A robot's connector box has a square service opening that needs a removable lid. Measure from the middle of the box's face, x across; mm.

1. The opening is 94 x 94, centred at x = 74.
2. Four M4 nuts are fixed in the box's wall, 54 to each side of the opening's centre, both across and up.
3. A foam gasket, pressed to 1 mm, lies between lid and box. The closed box must keep out dust and splashes to IP54.
4. A power socket reaches x = 4 on one side. The box's edges are at x = 145 and y = ±70.
5. The lid comes off for wiring and service, and has to go back without care for which way round.

The yearly need is 300.

The lid has only to press a soft gasket evenly, so a flat square of DC01 sheet is enough, laser cut, tumbled and powder coated. Folded rims would add a bending step and make the corners harder to seal.

It measures 120 x 120, which gives the gasket a 13 mm wide band round the opening and keeps the lid 10 mm away from the socket and from the box's upper and lower edges. The four holes form a square, so it fits any way round. They are 4.5 mm for M4 screws and leave 3.75 mm of sheet to the edge.

With 108 mm between screws, 2 mm of steel should stay flat enough against the foam; the IP54 test has to confirm it. The corners are rounded to 6 mm for the hands.

The model, in CadQuery:

```python
"""Box lid."""

import cadquery as cq

CLEARANCE = {3: 3.4, 4: 4.5, 5: 5.5, 6: 6.6, 8: 9, 10: 11, 12: 13.5, 16: 17.5, 20: 22}


def grid(xs, ys):
    return [(x, y) for x in xs for y in ys]


BOX_T = 2
LID_AT = (74, 0)
LID = 120
LID_HOLES = grid((-54, 54), (-54, 54))

result = (
    cq.Workplane("XY", origin=(*LID_AT, 0))
    .rect(LID, LID)
    .extrude(BOX_T)
    .edges("|Z")
    .fillet(6)
    .faces(">Z")
    .workplane(origin=(*LID_AT, BOX_T))
    .pushPoints(LID_HOLES)
    .hole(CLEARANCE[4])
)
```
